The first link of a SCARA arm joins two gear units whose upright axes are 225 mm apart. The datum is the shoulder unit's output face, looking up: a 60 mm pilot with eight M6 threads on a 44 mm circle, on a body 84 mm across. The elbow unit's output faces down, 27 mm higher, with a 50 mm pilot and eight M6 threads on a 34 mm circle. Neighbours leave room from 27 mm below the datum to 31 mm above. Two 12 mm stop pins hang down, 72 mm ahead of the shoulder axis and 68 mm behind it. Two M8 stop screws stand on top, 72 mm from the elbow at ±155°. A 4 mm clocking dowel stands 4 mm out of each output face: 25.5 mm from the shoulder axis at 22.5°, and 20.5 mm from the elbow axis at -22.5°, seen from above. M3 screws hold two sheet covers: three on top, on a 72 mm circle round the shoulder axis, and four below, 110 and 267 mm ahead of that axis on the centre line, and 146 mm ahead, 36 mm to either side. Peak torques are 137 N·m at the shoulder and 73 at the elbow; hanging weight bends the link with 70 N·m. It should be light and stiff. 100 a year.

Stiffness rules, not strength. A deep shell in A356 gives it, and at 100 a year a sand casting with cores needs only patterns and core boxes. Both seats are then milled.

The link is 55 mm high, with end radii of 60 and 52 mm. It is closed on top by a 7 mm skin and open below, with walls of 8 to 10 mm. At the open side its spine is 14 mm wide and its cross rib 10 mm; both thicken upward with the draft. Midway its section modulus is about 20,700 mm³, so 70 N·m gives 3.4 MPa.

- A 90 mm pocket clears the shoulder unit's body by 3 mm all round. The screws pass an 18 mm web from above.
- The elbow web is 14 mm thick, with its screws coming from below.
- A slot at each seat takes a clocking dowel.
- The spine widens round the front stop pin, and a lug at the tail holds the rear one. Both bores are 22 mm deep.

Outer walls and bays have 2° of draft.

The model, in FreeCAD:

```python
"""Inner arm. The shoulder axis is x = y = 0, with the elbow toward +x; z = 0 is the underside, 26 mm below the datum, the shoulder unit's output face."""

import math
import FreeCAD as App
import Part
from FreeCAD import Vector

L1 = 225
CAST_FILLET, STOCK = 3, 2.5
STOP_R = 72
TAIL_R = 68
J1_PIN = 12
J2_POST_ANGLE = 155
J2_POST = 8
ARM_H = 55
ARM_R = (60, 52)
ARM_WALL = 9
ARM_SKIN = 7
ARM_EDGE = 5
SHOULDER_POCKET, SHOULDER_SEAT, SHOULDER_WEB, HEAD_RECESS = 90, 26, 18, 62
ELBOW_WEB, ELBOW_SPOT, PILOT_DEPTH, RIB, CROSS_RIB_X = 14, 46, 2, 10, 146
CAP_CIRCLE = 72
UNDER_SCREWS = [(110, 0), (CROSS_RIB_X, 36), (CROSS_RIB_X, -36), (L1 + 42, 0)]
REDUCER = {  # strain wave units by size: flange, body, pilot and output diameters, bolt circles, length, and how far the motor shaft enters
    25: dict(flange=110, body=84, pilot=68, circle=98, bolt=5, wave=61, output=60, output_circle=44, length=40, seal=76, shaft=12),
    20: dict(flange=90, body=68, pilot=56, circle=80, bolt=4, wave=49, output=50, output_circle=34, length=46, seal=58, shaft=18),
}
PITCH = {3: 0.5, 4: 0.7, 5: 0.8, 6: 1, 8: 1.25, 10: 1.5, 16: 2}  # ISO metric coarse
CLEAR = {3: 3.4, 4: 4.5, 5: 5.5, 6: 6.6, 8: 9, 10: 11}  # ISO 273 medium
M3_DEPTH = 8
SLIP, LEAD_IN = 0.03, 0.5  # play of a pilot, taken off the shaft, and the chamfer that leads it in
ORIGIN = [(0, 0)]


def polar(r, angle, at=(0, 0)):
    return (at[0] + r * math.cos(math.radians(angle)), at[1] + r * math.sin(math.radians(angle)))


def ring(d, count, start=0, at=(0, 0)):
    """A bolt circle."""
    return [polar(d / 2, start + 360 * k / count, at) for k in range(count)]


def tight(d):
    """The reamed hole into which a dowel is pressed."""
    return round(d - (0.02 if d <= 6 else 0.03), 2)


def moved(points, by):
    return [(x + by[0], y + by[1]) for x, y in points]


def hole(shape, d, z0, z1, at=ORIGIN):
    return shape.cut([Part.makeCylinder(d / 2, abs(z1 - z0), Vector(x, y, min(z0, z1))) for x, y in at])


def tapped(shape, d, face, depth, at=ORIGIN):
    """A blind thread from face, upward if depth is positive; the tap drill runs three pitches on."""
    shape = hole(shape, d, face, face + depth, at)
    return hole(shape, d - PITCH[d], face, face + depth + math.copysign(3 * PITCH[d], depth), at)


def lead_in(shape, d, face, way, at=ORIGIN, size=LEAD_IN):
    """Chamfers the mouth of a bore that runs from face in the direction way."""
    return shape.cut([Part.makeCone(d / 2 + size, d / 2, size, Vector(x, y, face), Vector(0, 0, way)) for x, y in at])


def outline(circles, z=0, inset=0):
    """An anticlockwise wire of arcs and their tangents, round circles given as (x, y, radius); a negative radius makes a hollow arc."""
    circles = [(x, y, r - inset) for x, y, r in circles]
    tangents = []
    for k, a in enumerate(circles):
        b = circles[(k + 1) % len(circles)]
        lean = (a[2] - b[2]) / math.hypot(b[0] - a[0], b[1] - a[1])
        touching = abs(abs(lean) - 1) < 1e-9
        if touching:
            lean = round(lean)
        heading = math.degrees(math.atan2(b[1] - a[1], b[0] - a[0]) + math.asin(lean))
        start = Vector(*polar(a[2], heading - 90, a), z)
        end = start if touching else Vector(*polar(b[2], heading - 90, b), z)
        tangents.append((heading, start, end))
    edges = []
    for k, (x, y, r) in enumerate(circles):
        heading_in, _, first = tangents[k - 1]
        heading_out, last, following = tangents[k]
        turn = (heading_out - heading_in) % 360
        if r < 0:
            turn -= 360
        middle = Vector(*polar(r, heading_in + turn / 2 - 90, (x, y)), z)
        edges.append(Part.Arc(first, middle, last).toShape())
        if last.distanceToPoint(following) > 1e-6:
            edges.append(Part.LineSegment(last, following).toShape())
    return Part.Wire(edges)


def cut_slot(shape, plan, z0, z1):
    return shape.cut(Part.Face(outline(plan, z0)).extrude(Vector(0, 0, z1 - z0)))


def slot_plan(length, width, at, angle=0):
    return [polar(side * (length - width) / 2, angle, at) + (width / 2,) for side in (-1, 1)]


def drafted(plan, z0, z1, draft):
    """Extrudes a plan from z0 to z1, narrowing on the way."""
    inset = abs(z1 - z0) * math.tan(math.radians(draft))
    return Part.makeLoft([outline(plan, z0), outline(plan, z1, inset)], True, True)


def edges_at(shape, z):
    return [e for e in shape.Edges if abs(e.CenterOfMass.z - z) < 1e-3]


ELBOW = [(L1, 0)]
J1_OUTPUT_BOLTS, J2_OUTPUT_BOLTS = ring(REDUCER[25]["output_circle"], 8), ring(REDUCER[20]["output_circle"], 8)
J1_PINS, J2_POSTS = [(STOP_R, 0), (-TAIL_R, 0)], [polar(STOP_R, i * J2_POST_ANGLE, ELBOW[0]) for i in (-1, 1)]
CAP_SCREWS = ring(CAP_CIRCLE, 3)
ELBOW_SEAT = ARM_H - PILOT_DEPTH - ELBOW_WEB
STOP_PIN_DEPTH, STOP_BOSS = 22, 13
CLOCK_ANGLE = 22.5
CLOCK_DEPTH = 5
PIN_SLOT = 5.5


def clock_pin(size, hand=1, at=(0, 0)):
    return polar(REDUCER[size]["output"] / 2 - 4.5, hand * CLOCK_ANGLE, at)


def clock_slots():
    """At the shoulder, and at the elbow, whose reducer hangs the other way up."""
    return [slot_plan(PIN_SLOT, 4 + SLIP, clock_pin(size, hand, at), hand * CLOCK_ANGLE) for size, hand, at in ((25, 1, (0, 0)), (20, -1, ELBOW[0]))]


def inner_arm_plan():
    """The link, with a lug at its tail for the second stop pin."""
    r = 6
    y = STOP_BOSS + r
    x = -math.sqrt((ARM_R[0] + r) ** 2 - y ** 2)
    return [
        (L1, 0, ARM_R[1]),
        (0, 0, ARM_R[0]),
        (x, y, -r),
        (-TAIL_R, 0, STOP_BOSS),
        (x, -y, -r),
        (0, 0, ARM_R[0]),
    ]


def inner_arm_blank():
    plan = inner_arm_plan()
    casting = drafted(plan, ARM_H / 2, ARM_H, draft=2)
    casting = casting.fuse(drafted(plan, ARM_H / 2, 0, draft=2)).removeSplitter()
    return casting.makeFillet(ARM_EDGE, edges_at(casting, 0) + edges_at(casting, ARM_H))


def inner_arm_bays():
    """Open downward: one beside the spine, which widens round the stop pin, and one under the elbow."""
    r = 5
    lean = math.degrees(math.acos((ARM_R[0] - ARM_R[1]) / L1))
    reach = ARM_R[0] - ARM_WALL - r  # from the shoulder axis to the line of the corner centres along the wall

    def wall_corner(x):
        return (reach - x * math.cos(math.radians(lean))) / math.sin(math.radians(lean))

    # beside the spine
    shoulder = SHOULDER_POCKET / 2 + ARM_WALL
    spine = RIB / 2 + 2
    taper_start, taper_end = STOP_R + 8, STOP_R + 50
    taper_foot = taper_end - (taper_end - taper_start) * spine / STOP_BOSS
    shift = r * math.tan(math.atan2(STOP_BOSS, taper_end - taper_start) / 2)
    x = CROSS_RIB_X - RIB / 2 - r
    tip = polar(shoulder + r, lean - math.degrees(math.acos(reach / (shoulder + r))))
    side = [
        (math.sqrt((shoulder + r) ** 2 - (STOP_BOSS + r) ** 2), STOP_BOSS + r, r),
        (taper_start - shift, STOP_BOSS - r, -r),
        (taper_foot + shift, spine + r, r),
        (x, spine + r, r),
        (x, wall_corner(x), r),
        (tip[0], tip[1], r),
        (0, 0, -shoulder),
    ]

    # under the elbow, round the boss of the last screw
    end, boss = ARM_R[1] - ARM_WALL, 6
    screw = UNDER_SCREWS[-1][0]
    gap = screw - L1
    along = ((end - r) ** 2 - (boss + r) ** 2 + gap ** 2) / (2 * gap)
    across = math.sqrt((end - r) ** 2 - along ** 2)
    x = CROSS_RIB_X + RIB / 2 + r
    elbow = [
        (x, -wall_corner(x), r),
        (L1, 0, end),
        (L1 + along, -across, r),
        (screw, 0, -boss),
        (L1 + along, across, r),
        (L1, 0, end),
        (x, wall_corner(x), r),
    ]
    return side, elbow


def inner_arm_pocket(bay, height):
    pocket = drafted(bay, 0, height, draft=2)
    return pocket.makeFillet(CAST_FILLET, edges_at(pocket, height))


side_bay, elbow_bay = inner_arm_bays()
side_pocket = inner_arm_pocket(side_bay, ARM_H - ARM_SKIN)

arm = inner_arm_blank()
arm = arm.cut(side_pocket)
arm = arm.cut(side_pocket.mirror(Vector(0, 0, 0), Vector(0, 1, 0)))
arm = arm.cut(inner_arm_pocket(elbow_bay, ELBOW_SEAT - STOCK))
arm = hole(arm, SHOULDER_POCKET, 0, SHOULDER_SEAT - PILOT_DEPTH)
arm = hole(arm, REDUCER[25]["output"], 0, SHOULDER_SEAT)
arm = lead_in(arm, REDUCER[25]["output"], SHOULDER_SEAT - PILOT_DEPTH, 1)
arm = hole(arm, HEAD_RECESS, SHOULDER_SEAT + SHOULDER_WEB, ARM_H)
arm = hole(arm, CLEAR[6], 0, ARM_H, J1_OUTPUT_BOLTS)
arm = tapped(arm, 3, ARM_H, -M3_DEPTH, CAP_SCREWS)
arm = hole(arm, REDUCER[20]["output"], ARM_H - PILOT_DEPTH, ARM_H, ELBOW)
arm = lead_in(arm, REDUCER[20]["output"], ARM_H, -1, ELBOW)
arm = hole(arm, ELBOW_SPOT, 0, ELBOW_SEAT, ELBOW)
arm = hole(arm, CLEAR[6], 0, ARM_H, moved(J2_OUTPUT_BOLTS, ELBOW[0]))
arm = cut_slot(arm, clock_slots()[0], SHOULDER_SEAT, SHOULDER_SEAT + CLOCK_DEPTH)
arm = cut_slot(arm, clock_slots()[1], ARM_H - PILOT_DEPTH - CLOCK_DEPTH, ARM_H - PILOT_DEPTH)
arm = hole(arm, J2_POST, ELBOW_SEAT - STOCK - 1, ARM_H, J2_POSTS)
arm = hole(arm, tight(J1_PIN), 0, STOP_PIN_DEPTH, J1_PINS)
arm = tapped(arm, 3, 0, M3_DEPTH, UNDER_SCREWS)

result = arm.removeSplitter()
Part.show(result)
```
